- Holds what a pool robot collects: at least 2.5 litres, 1 kg wet. Water enters from below at 11 m³/h and leaves through fine mesh on the walls.
- Datum: mid-width, midway between axles; y rearward, z up.
- Below: an inlet duct, 133.7 × 28.7 mm outside at the floor (z 14) with 1° of draft, centred on y −39.5 and ending at z 40. Rests stand at z 19.
- Above: a cover with its underside at z 240. Its skirt is 10 mm deep and takes a rim of 176 × 110 mm, corner radius 10, centred on y −28. A lip of 171.2 × 105.2 mm at its root, with 3° of draft, reaches 5 mm down inside that rim.
- The cover's two side loops, 24 mm wide and centred on y −28, have windows 13.2 mm wide, with their sills at z 219 and inner faces at x ±88.5.
- It lifts out through a hatch from x −95 to 95 and y −89 to 32.
- A 1.5 mm rubber flap must close the inlet when flow stops.
- Clogged mesh sees 10 kPa from inside.
- Yearly need: 40,000.

The mesh needs a stiff frame with as much open wall as possible. A PP moulding with 2.2 mm walls gives twelve windows with more than 500 cm² between them, so water passes at only about 0.06 m/s. Four slides form the windows and the outside of the bars.

The walls taper from 176 × 110 mm at the rim to 164 × 76 mm at the floor, so the basket leaves both hatch and mould easily. It holds about 3 litres.

A socket goes over the inlet duct with 0.35 mm a side. Two PP mouldings of this length can each be 0.3 mm out, which leaves the tightest pair 0.05 mm a side; with 0.12 mm a side it would stop about 10 mm high on 1° of draft. Its flared foot catches 1.6 mm a side; the hatch lets the basket stray by up to about 4 mm, so the user may have to feel for the duct. The inlet rises to z 62, where seven pegs hold the flap. Their heads are staked hot after moulding.

Two barbs outside the side walls reach 2.3 mm into the cover's loops. Ramps above them spread the loops on the way in. Keeping the barbs outside leaves no latch hole for dirt to escape through. A flange just under the cover's skirt stiffens the rim against the 10 kPa. The rim's inner face is set back by 0.3 mm over its top 6 mm, which leaves 1.9 mm of wall. So it clears the cover's lip by 0.5 mm a side at the top, and in front and back by 0.38 mm at the lip's foot; without the setback that would be 0.08 mm, less than the two mouldings can hold.

The bars between the windows must withstand that pressure too. In front and back, plain bars of 6 × 2.2 mm would span about 140 mm and carry about 45 N each, which would bend them to over 100 MPa; PP yields at about 30 MPa. So the level bars in front and back are channels 12 mm deep and 8 mm high, open to the outside with 2.4 mm flanges; solid, they would sink and cool slowly. They pass the hatch with 3 mm to spare. So that they don't catch on its edge, they have ramps above and below, on the upright bars and at both ends, where these cover no window.

The upright bars are 12 mm wide but no deeper than the wall, because the chassis stands only 1.4 mm in front of the basket; the ramps stiffen them instead. The level bars in the sides are 12 mm wide and 3.2 mm deep. The channels are loaded most: each carries about 50 N along its length and 50 N more from the upright bar at its middle. That makes 50 × 140 / 8 + 50 × 140 / 4 = 2,600 N mm on a section modulus of 130 mm³, or about 20 MPa.

The part in CadQuery (millimetres):

```python
"""Basket."""

import math
import cadquery as cq

FAR = 260  # beyond every piece
WALL = 2.5
DRAFT = math.tan(math.radians(1))
FINE_DRAFT = math.tan(math.radians(0.6))
FLOOR_Z = 14
INLET = (65, -52, -27, 40)  # half width, front, back, top
PEG_D, PEG_HEAD = 3.6, (7.2, 4, 1.8)  # the flaps' pegs, staked hot to a head: across its foot and its crown, height
BASKET_Y, BASKET_Z, BASKET_WALL, BASKET_CORNER = -28, (20, 240), 2.2, 10
BASKET_FOOT, BASKET_HEAD = (82, 38), (88, 55)  # half width, half depth
MESH_Z = (58, 214)
MESH_LAP = 5
RISER_Z, FLAP_T, FLAP_PEGS = 62, 1.5, (-48, -32, -16, 0, 16, 32, 48)
LATCH_Z = 219
LATCH_HALF = 12
BARB_HALF = 6
BARB_X = 90.8  # the basket's barb reaches 2.3 into the cover's loop
BASKET_MOUTH = (BASKET_HEAD[0], BASKET_Y - BASKET_HEAD[1], BASKET_Y + BASKET_HEAD[1], BASKET_CORNER)
SKIRT_H = 10
BASKET_FLANGE_Z = BASKET_Z[1] - SKIRT_H - 0.5  # the basket's flange stays clear under the cover's skirt
SOCKET_PLAY = 0.35  # a side, off the inlet duct; with less, a tight pair wedges on its draft
RIM_SETBACK = (0.3, 6)  # the rim's inner face stands back from the cover's lip: depth, height
BAR_W = 12  # upright bars, and the level ones in the sides
BAR_H, BAR_D, BAR_FLANGE = 8, 12, 2.4  # level bars in front and back, which are channels: height, depth, flange
BAR_RAMP = (30, 1.6)  # ramps above and below those channels: height, thickness


def across(points, x0=-FAR, x1=FAR):
    """A side view (y, z) extruded along x."""
    return cq.Workplane("YZ", origin=(x0, 0, 0)).polyline(points).close().extrude(x1 - x0)


def along(points, y0, y1):
    """A front view (x, z) extruded along y."""
    return cq.Workplane("XZ", origin=(0, y1, 0)).polyline(points).close().extrude(y1 - y0)


def block(x0, x1, y0, y1, z0, z1):
    return cq.Workplane("XY", origin=(x0, y0, z0)).box(x1 - x0, y1 - y0, z1 - z0, centered=False)


def frame(half, y0, y1, corner, z, grow=0.0):
    """A level rectangle with round corners, centred across the robot."""
    plan = cq.Sketch().rect(2 * (half + grow), y1 - y0 + 2 * grow).vertices().fillet(corner + grow)
    return plan.moved(cq.Location((0, (y0 + y1) / 2, z)))


def tub(size, z0, z1, grow=0.0, draft=DRAFT):
    """A round-cornered box (half width, front, back, corner) that narrows from z0 to z1."""
    ends = frame(*size, z0, grow), frame(*size, z1, grow - draft * abs(z1 - z0))
    return cq.Workplane("XY").placeSketch(*ends).loft(ruled=True)


def flap_peg():
    """A peg that stands through a flap. Staked, its head nips the rubber."""
    foot, crown, high = PEG_HEAD
    neck = FLAP_T - 0.15
    profile = [
        (0, -1),
        (PEG_D / 2, -1),
        (PEG_D / 2 - FINE_DRAFT * (neck + 1), neck),
        (foot / 2, neck),
        (foot / 2, neck + 0.6),
        (crown / 2, neck + high),
        (0, neck + high),
    ]
    return cq.Workplane("XZ").polyline(profile).close().revolve(360, (0, 0, 0), (0, 1, 0))


def inlet(grow, top):
    half, y0, y1, _ = INLET
    return tub((half, y0, y1, 3), FLOOR_Z - 8, top, grow)


def basket_size(z, depth=0.0):
    """Half width and half depth at a height."""
    part = (z - BASKET_Z[0]) / (BASKET_Z[1] - BASKET_Z[0])
    return [a + (b - a) * part - depth for a, b in zip(BASKET_FOOT, BASKET_HEAD)]


def basket_form(depth, z0, z1):
    sizes = [(z, *basket_size(z, depth)) for z in (z0, z1)]
    ends = [frame(half, BASKET_Y - deep, BASKET_Y + deep, BASKET_CORNER - depth, z) for z, half, deep in sizes]
    return cq.Workplane("XY").placeSketch(*ends).loft(ruled=True)


def panel(way, less, z0, z1):
    """The flat of a wall as (across, z), less a margin; way 0 is the front or back, 1 a side."""
    low, high = (basket_size(z)[way] - BASKET_CORNER - less for z in (z0, z1))
    return [(low, z0), (high, z1), (-high, z1), (-low, z0)]


def riser(grow, top):
    return inlet(2 + SOCKET_PLAY + grow, top + grow)


FLAP_PEG_Y = INLET[2] - 1.5


def basket_barb():
    """A shelf under two ramps, outside the side wall."""
    wall, y0, y1 = basket_size(LATCH_Z, 1)[0], BASKET_Y - BARB_HALF, BASKET_Y + BARB_HALF
    ramp = [(wall, LATCH_Z), (BARB_X, LATCH_Z), (BARB_X, LATCH_Z + 1), (wall, LATCH_Z + 10)]
    return along(ramp, y0, y1).cut(block(0, FAR, y0 + 1.6, y1 - 1.6, LATCH_Z + 2, FAR))


def side_bar(z):
    """What thickens the level bar in a side by 1, with bevels above and below."""
    end, edge = basket_size(z)[1] - BASKET_CORNER - 3, BAR_W / 2 - 0.5
    bar = [(basket_size(z + v, depth)[0], z + v) for v, depth in ((-edge - 1, 1), (1 - edge, -1), (edge - 1, -1), (edge + 1, 1))]
    return along(bar, BASKET_Y - end, BASKET_Y + end)


def back_bar(z):
    """What makes a channel of the level bar in the back: two flanges, and ramps that lead it past the hatch's edge."""
    root, rim = (BASKET_Y + basket_size(z, depth)[1] for depth in (1, BASKET_WALL - BAR_D))
    end, lean = basket_size(z)[0] - BASKET_CORNER - 3, FINE_DRAFT * (rim - root)
    high, (long, thick) = BAR_H / 2 - 0.1, BAR_RAMP
    flange = [(root, high), (rim, high - lean), (rim, high - lean - BAR_FLANGE), (root, high - 2 * lean - BAR_FLANGE)]
    upper, lower = (across([(y, z + s * v) for y, v in flange], -end, end) for s in (1, -1))
    bar = upper.union(lower)
    foot, head = ((BASKET_Y + basket_size(at, 1)[1], at) for at in (z - BAR_H / 2 - long, z + BAR_H / 2 + long))
    ramp = across([foot, (rim, z - BAR_H / 2), (rim, z + BAR_H / 2), head])
    wide = thick / 2 + FINE_DRAFT * (rim + 1 - BASKET_Y)
    for x in (-end, 0, end):
        plan = [(x - wide, BASKET_Y), (x + wide, BASKET_Y), (x + thick / 2, rim + 1), (x - thick / 2, rim + 1)]
        bar = bar.union(ramp.intersect(cq.Workplane("XY").polyline(plan).close().extrude(FAR)))
    return bar


z0, z1 = BASKET_Z
half, y0, y1, _ = INLET
low, high = MESH_Z[0] + MESH_LAP, MESH_Z[1] - MESH_LAP
middle = (low + high) / 2

barb = basket_barb()
part = (
    basket_form(-3, BASKET_FLANGE_Z - WALL, BASKET_FLANGE_Z)
    .cut(block(-FAR, FAR, BASKET_Y - LATCH_HALF - 1, BASKET_Y + LATCH_HALF + 1, 0, FAR))
    .union(basket_form(0, z0, BASKET_FLANGE_Z))
    .union(tub(BASKET_MOUTH, z1, BASKET_FLANGE_Z, draft=-FINE_DRAFT))
    .union(barb)
    .union(barb.mirror("YZ"))
    .cut(basket_form(BASKET_WALL, z0 + BASKET_WALL, z1 + 1))
    .cut(basket_form(BASKET_WALL - RIM_SETBACK[0], z1 - RIM_SETBACK[1], z1 + 1))
)

bar = side_bar(middle)
part = part.union(bar).union(bar.mirror("YZ"))
for a, b in ((low, middle - BAR_H / 2), (middle + BAR_H / 2, high)):
    window = along(panel(0, 1 + MESH_LAP, a, b), -FAR, FAR)
    part = part.cut(window.cut(block(-BAR_W / 2, BAR_W / 2, -FAR, FAR, 0, 300)))
for a, b in ((low, middle - BAR_W / 2), (middle + BAR_W / 2, high)):
    part = part.cut(across([(BASKET_Y + y, z) for y, z in panel(1, 1 + MESH_LAP, a, b)]))

bar = back_bar(middle)
part = part.union(bar).union(bar.mirror("XZ", (0, BASKET_Y, 0)))

part = (
    part.union(riser(2.3, RISER_Z - 2.3).intersect(block(-FAR, FAR, -FAR, FAR, z0 + 1, 300)))
    .cut(riser(0, RISER_Z - 2))
    .cut(tub((half - 3, y0 + 1, y1 - 6, 3), RISER_Z - 3, RISER_Z + 1, draft=0))
    .cut(tub((half, y0, y1, 3), z0 - 0.5, z0 + 2, 3.4, 0.7))
)
for x in FLAP_PEGS:
    part = part.union(flap_peg().translate((x, FLAP_PEG_Y, RISER_Z)))

result = part
```
